Two roof members, one each side, tie the rear rotor hubs of a passenger drone to its cabin frame. Measure aft from the centre of the front post's top. That post is 25.4 mm square and leans 13° aft, and a bulkhead lies against its front face. An upright post of the same size stands at 320 mm. One hub's plate lies on top of the member, between the posts and behind them. The tail hub's plate lies against its underside from 745 mm on, and the member may run to 1,000 mm.

At full thrust each side's tail rotors lift 1,000 N at 1,255 mm, and the other hub's rotors lift 1,000 N at 350 mm ahead of the datum. A sloping beam below shares the tail load. The posts, the hub plates and the sloping beam are 6061 aluminium and the bulkhead is 5052, in a damp hull. The yearly need is 120.

The tail thrust acts 1,255 - 320 = 935 mm behind the rear post, so the bending there is up to 935 N·m. A tall, narrow box section suits a load in one upright plane. I take 25.4 × 76.2 mm tube in 6061 with a 2.5 mm wall. Its width matches the posts, so the sides come flush for welding.

The section modulus is 8,480 mm³. If the longeron carried the whole moment alone, it would see 110 MPa, which is about where welded 6061 yields. The margin therefore depends on the beam below taking its share, and a load test of the frame must confirm that.

The piece is sawn from stock, 954 mm long at mid-height and 962 mm along its underside. Its front end is cut at 13° to continue the leaning post's front face, so the bulkhead lies flat. The rear end is square. It needs no holes.

The part in build123d (millimetres):

```python
"""Longeron. x runs aft and z up from the middle of the front end, 3.9 mm ahead of the brief's datum and 38.1 mm above it."""

import math
from build123d import *

SIDES = (-1, 1)  # port, starboard


def sin(angle):
    return math.sin(math.radians(angle))


def cos(angle):
    return math.cos(math.radians(angle))


def tan(angle):
    return math.tan(math.radians(angle))


ARM_D = 50.5
ARM_WALL = 3.25
ARM_TIP = 89
ARM_INSERT = {"nose": 180, "middle": 160, "tail": 170}  # a shorter arm bottoms in a longer one's socket before it can be locked
SOCKET_D = 60
SOCKET_WALL = 5.04
SLEEVE_D, SLEEVE_WALL, SLEEVE_FROM, SLEEVE_TO = 66.675, 3.25, 80, 260
SOCKET_SCREWS = (110, 180)
PLATE_T = 3.04
SHELF_T = 1.9
HUB_HALF = SLEEVE_D / 2 + PLATE_T
LONGERON_H = 76.2
ROWS = ("nose", "middle", "tail")  # the tail pair brings the centre of lift over the seat
ARM_Z = {"nose": 612, "middle": 1245}
ARM_Z["tail"] = ARM_Z["middle"] - 2 * HUB_HALF - LONGERON_H
REACH = {"nose": 1130, "middle": 1385, "tail": 1235}  # from the hub's apex to the motors
SOCKET_TO = {"nose": 535, "middle": 475, "tail": 475}
JAW_X = 80
RAIL_Y, TUBE, KEEL_H, BEAM_WALL, STOUT_WALL = 200, 25.4, 101.6, 2, 2.5
FLOOR_Z, BOW_KNEE, STERN_KNEE, RISE = 460, -840, 300, 35
KEEL_Z, SPAN = FLOOR_Z - KEEL_H / 2, 2 * RAIL_Y - TUBE
LONGERON_Z = ARM_Z["middle"] - HUB_HALF - LONGERON_H / 2
LONGERON_UNDER, LONGERON_END = LONGERON_Z - LONGERON_H / 2, 1330
POST_X, POST_LEAN, STERN_POST_X = 225, 13, 700
LONGERON_X = POST_X + (LONGERON_Z - FLOOR_Z) * tan(POST_LEAN) - TUBE / 2
STERN_POST_Z = KEEL_Z + (STERN_POST_X - STERN_KNEE) * tan(RISE) + KEEL_H / 2 / cos(RISE)
FLOOR_BEAMS = (-790, -345, 55, 180)
FLOOR_SCREW_Y = 150
SMALL_TUBE, TUBE_VENT = 19.05, 4
RIVET_NUTS, SINK = {4: (6, 2), 6: (9, 2.5), 8: (11, 3.1)}, 1  # by thread: hole, wall
BELT_Y = 60
PANEL_SCREWS = (110, 340, 570)  # along the posts
SKID_D = 38.1
SKID_LEAN = 36
SKID_BEND = 64
STRUT_D, STRUT_WALL, BOW_SLEEVE_D, BOW_SLEEVE_L, STERN_SLEEVE_D, LEG_PLAY = 34.925, 4.5, 50.8, 165, 44.45, 0.5
BOW_CLIMB = sin(SKID_BEND) * cos(SKID_LEAN)
BOW_SLANT = math.degrees(math.acos(BOW_CLIMB))
STERN_MOUTH, STERN_TOP, STERN_SLEEVE_L, STRUT_INSERT = 386, 770, 235, 80
STERN_LEG = STERN_MOUTH - 3
LEG_SCREWS = (25, 55)  # from each end of a strut
MODULE = (140, 176, 300)  # standing, sockets on top
MODULE_Y = 95.5
BAR_END = 11
PACKS = [(MODULE[2], MODULE[0]), (2 * MODULE[0], MODULE[2])]  # length and height of what each tray holds
CHOCK_L, CHOCK_PAD_T = SPAN - 8, 4
CHOCK_X = [(length + SMALL_TUBE) / 2 + 0.8 * CHOCK_PAD_T for length, _ in PACKS]
PEDESTAL = (203.2, 101.6)
PEDESTAL_T = 1.6
PANEL_Z = 700
BOX_TUBES = {
    "keel_beam": (TUBE, KEEL_H, 3.1, STERN_KNEE - BOW_KNEE, RISE / 2, -RISE / 2),
    "bow_beam": (TUBE, KEEL_H, STOUT_WALL, (ARM_Z["nose"] - HUB_HALF - KEEL_Z) / sin(RISE), RISE / 2, RISE - 90),
    "stern_beam": (TUBE, KEEL_H, BEAM_WALL, (ARM_Z["tail"] - HUB_HALF - KEEL_Z) / sin(RISE), RISE / 2, RISE - 90),
    "longeron": (TUBE, LONGERON_H, STOUT_WALL, LONGERON_END - LONGERON_X, POST_LEAN, 0),
    "main_post": (TUBE, TUBE, RIVET_NUTS[4][1], (LONGERON_UNDER - FLOOR_Z) / cos(POST_LEAN), -POST_LEAN, -POST_LEAN),
    "stern_post": (TUBE, TUBE, 2, LONGERON_UNDER - STERN_POST_Z, -RISE, 0),
    "floor_beam": (TUBE, TUBE, RIVET_NUTS[6][1], SPAN, 0, 0),
    "shoulder_beam": (TUBE, TUBE, RIVET_NUTS[8][1], SPAN, 0, 0),
    "cross_tube": (TUBE, TUBE, 1.5, SPAN, 0, 0),
    "hub_web": (TUBE, SLEEVE_D, 3.1, 100, 0, 0),
    "floor_joist": (SMALL_TUBE, SMALL_TUBE, 2, FLOOR_BEAMS[1] - FLOOR_BEAMS[0] - TUBE, 0, 0),
    "battery_chock": (SMALL_TUBE, SMALL_TUBE, RIVET_NUTS[6][1], CHOCK_L, 0, 0),
    "battery_beam": (TUBE, TUBE, 2, 2 * CHOCK_X[1] + 2 * BAR_END, 0, 0),
    "pedestal": (PEDESTAL[1], PEDESTAL[0], PEDESTAL_T, PANEL_Z - FLOOR_Z - SHELF_T, 0, 0),
}
SOCKET_ROWS = {"nose_socket": "nose", "upper_socket": "middle", "tail_socket": "tail"}
ROUND_TUBES = {
    "arm_sleeve": (SLEEVE_D, SLEEVE_WALL, SLEEVE_TO - SLEEVE_FROM, 0),
    **{name: (SOCKET_D, SOCKET_WALL, SOCKET_TO[row] - SLEEVE_FROM, 0) for name, row in SOCKET_ROWS.items()},
    **{f"{row}_arm": (ARM_D, ARM_WALL, REACH[row] + ARM_TIP - SOCKET_TO[row] + ARM_INSERT[row], 0) for row in ROWS},
    "bow_sleeve": (BOW_SLEEVE_D, (BOW_SLEEVE_D - SKID_D - LEG_PLAY) / 2, BOW_SLEEVE_L, -BOW_SLANT),
    "stern_sleeve": (STERN_SLEEVE_D, (STERN_SLEEVE_D - STRUT_D - LEG_PLAY) / 2, STERN_SLEEVE_L, 0),
    "leg_strut": (STRUT_D, STRUT_WALL, STERN_TOP - STERN_LEG + STRUT_INSERT, 0),
}


def outline(corners):
    """A sketch through corners (x, y) or (x, y, radius)."""
    if sum(a[0] * b[1] - a[1] * b[0] for a, b in zip(corners, corners[1:] + corners[:1])) < 0:
        corners = corners[::-1]
    with BuildSketch() as sketch:
        Polygon(*[c[:2] for c in corners], align=None)
        for x, y, radius in (c for c in corners if len(c) == 3):
            fillet(sketch.vertices().sort_by_distance((x, y, 0))[0], radius)
    return sketch.sketch


def tube_holes(name):
    """Holes drilled down into a tube: place along it, diameter, kind. Closed tubes are vented for welding."""
    for_nuts = lambda thread, *places: [(x, RIVET_NUTS[thread][0], "sunk") for x in places]
    across = lambda y: [BOX_TUBES[name][3] / 2 + side * y for side in SIDES]
    if name.endswith("_arm"):
        return [(ROUND_TUBES[name][2] - ARM_TIP - JAW_X, 6.2, "through")]
    if name == "battery_beam":
        return [(x, 7, "through") for x in across(CHOCK_X[1])]
    if name in SOCKET_ROWS:
        return [(r - SLEEVE_FROM, 5, "tapped") for r in SOCKET_SCREWS]
    if name in ("cross_tube", "stern_post", "floor_joist", "bow_beam", "stern_beam"):
        return [(x, TUBE_VENT, "plain") for x in ((40,) if name == "bow_beam" else (50, BOX_TUBES[name][3] - 50 - 50 * (name == "stern_beam")))]
    if name in (nutted := {"floor_beam": (6, FLOOR_SCREW_Y), "shoulder_beam": (8, BELT_Y), "battery_chock": (6, MODULE_Y)}):
        return for_nuts(nutted[name][0], *across(nutted[name][1]))
    return {
        "arm_sleeve": [(r - SLEEVE_FROM, 5.5, "plain") for r in SOCKET_SCREWS],
        "main_post": for_nuts(4, *PANEL_SCREWS),
        "stern_sleeve": [(STERN_SLEEVE_L - x, 6.6, "plain") for x in LEG_SCREWS],
        "leg_strut": [(x, 6, "tapped") for end in LEG_SCREWS for x in (end, ROUND_TUBES["leg_strut"][2] - end)],
    }.get(name, [])


name = "longeron"

w, h, wall, length, start, end = BOX_TUBES[name]
a, b = h / 2 * tan(start), h / 2 * tan(end)
with BuildPart() as part:
    extrude(Plane.XZ * outline([(-a, -h / 2), (length - b, -h / 2), (length + b, h / 2), (a, h / 2)]), w / 2, both=True)
    Box(4 * length, w - 2 * wall, h - 2 * wall, mode=Mode.SUBTRACT)
    for x, d, kind in tube_holes(name):
        with Locations((x, 0, h / 2)):
            if kind == "sunk":
                CounterSinkHole(d / 2, d / 2 + SINK, h / 2, 90)
            else:
                Hole(d / 2, h if kind == "through" else h / 2)

result = part.part
```
